- Carries a drone's power unit and two converters behind the battery, and holds the rear cover's sides.
- Datum: the middle of the rear cross beam's top face; x across, y rearward. The rails' tops are level with it.
- Beam: M5 threads at x = ±128, y = -18 and 8; cable openings of 28 mm at x = ±95, y = 0.
- Power unit: four M5 screws from above, at (±63, -10), where the beam has threads, and (±119, 81), where it has none.
- Converters, 56 x 30 mm and 80 g each, are stuck on at (±30, 124).
- The battery's back is at y = -39 and needs a free path upward. The battery is 228 mm wide.
- Cover: M4 screws from each side at y = -64 and -42, 22 mm up. Its inner face is 178 mm from the middle there and leans in 2°. Its rear wall is at y = 147. Its rear corners are cut off at a slant, on the outside from (±181, 68) to (±85, 150).
- 3 g landings; spray gets in.
- 1,500 a year.

One flat tray with two upright tabs does all of this, so it is a single 2 mm sheet of 5052-H32. That alloy folds without cracking and resists fertiliser once anodised. Laser cutting needs no tool at 1,500 a year.

The front edge lies at y = -35, 4 mm behind the battery. Beside the pack, two narrow wings run forward to the cover's screws. Each has a 40 mm wide flange folded up by 92°, so it lies flat against the leaning cover. Its holes take clinch nuts, because nobody can reach behind the closed cover.

The plate rests on beam and rails and reaches back to y = 141 under the converters. The front pair of power-unit screws passes through 5.5 mm holes into the beam. The rear pair has only sheet below it, so 6.4 mm holes take clinch nuts there. Two 28 mm holes continue the beam's cable openings. The rear corners are cut off at a slant.

The model, in CadQuery:

```python
"""Rear deck.

Y = 0 lies 320 mm ahead of the brief's datum; Z = 0 is the sheet's underside, level with it.
The heights among the constants count from the rails' middle, 30 mm lower.
"""

from math import cos, radians, sin, tan
import cadquery as cq

RAIL_H = 60
HINGE_Y = 320
CLEAR = {3: 3.4, 4: 4.5, 5: 5.5, 6: 6.6}  # clearance holes
RAIL_TOP = RAIL_H / 2
WINDOW_D = 28
DECK_SCREWS = [(x, y) for x in (-128, 128) for y in (-18, 8)]
BEAM_WINDOWS = (-95, 95)
COVER_WALL = 2.5
COVER_X = 181
COVER_SKIRT = 42
COVER_SCREWS = [(256, 52), (278, 52)]
SHEET_T = 2
SHEET_R = 2
DECK_TOP = RAIL_TOP + SHEET_T
FLOAT_AT = [(s * x, y) for x, y in ((63, 310), (119, 401)) for s in (-1, 1)]  # the power unit's four screws, the front pair first

COVER_DRAFT = 2
CLINCH_HOLE = 5.4
FLOAT_NUT_HOLE = 6.4
FLANGE_BACK = COVER_WALL + SHEET_T + SHEET_R
FLANGE_TOP = 59

WING_X = COVER_X + (COVER_SKIRT - DECK_TOP - SHEET_R) * tan(radians(COVER_DRAFT)) - FLANGE_BACK
WING_Y = (287, 247)


def symmetric(half):
    """An outline from its +X half."""
    return [*half, *((-x, *rest) for x, *rest in reversed(half))]


# The flat sheet: corners (x, y) or (x, y, radius)
corners = symmetric([
    (150, 285, 4), (150, WING_Y[1]), (WING_X, WING_Y[1]), (WING_X, WING_Y[0]),
    (169, 293), (169, 372, 4), (124, 420, 8), (62, 461, 6),
])
deck = cq.Workplane("XY").polyline([c[:2] for c in corners]).close().extrude(SHEET_T)
for x, y, r in (c for c in corners if len(c) > 2):
    deck = deck.edges("|Z").edges(cq.selectors.NearestToPointSelector((x, y, SHEET_T / 2))).fillet(r)

deck = (
    deck.faces(">Z").workplane(origin=(0, 0, 0))
    .pushPoints([(x, HINGE_Y + y) for x, y in DECK_SCREWS] + FLOAT_AT[:2]).hole(CLEAR[5])
    .pushPoints([(x, HINGE_Y) for x in BEAM_WINDOWS]).hole(WINDOW_D)
    .pushPoints(FLOAT_AT[2:]).hole(FLOAT_NUT_HOLE)
)

# The two flanges that a cover is screwed to
angle = radians(90 + COVER_DRAFT)
foot = RAIL_TOP + SHEET_T + SHEET_R
length = FLANGE_TOP - foot
outer_r = SHEET_R + SHEET_T


def bend(r, a, along=0):
    """A point (x, z) at radius r and angle a of the bend, or further along the leaf."""
    return (WING_X + r * sin(a) + along * cos(a), outer_r - r * cos(a) + along * sin(a))


flange = (
    cq.Workplane("XZ", origin=(0, WING_Y[0], 0))
    .moveTo(*bend(outer_r, 0))
    .threePointArc(bend(outer_r, angle / 2), bend(outer_r, angle))
    .lineTo(*bend(outer_r, angle, length))
    .lineTo(*bend(SHEET_R, angle, length))
    .lineTo(*bend(SHEET_R, angle))
    .threePointArc(bend(SHEET_R, angle / 2), bend(SHEET_R, 0))
    .close()
    .extrude(WING_Y[0] - WING_Y[1])
)

# X along the bend, Y up the leaf, from its outer face inward
leaf_x, leaf_z = bend(outer_r, angle)
leaf = cq.Plane(origin=(leaf_x, WING_Y[0], leaf_z), xDir=(0, -1, 0), normal=(-sin(angle), 0, cos(angle)))
clinch_holes = (
    cq.Workplane(leaf)
    .pushPoints([(WING_Y[0] - y, (z - foot + FLANGE_BACK * cos(angle)) / sin(angle)) for y, z in COVER_SCREWS])
    .circle(CLINCH_HOLE / 2)
    .extrude(SHEET_T)
)
flange = flange.cut(clinch_holes)

result = deck.union(flange).union(flange.mirror("YZ"))
```
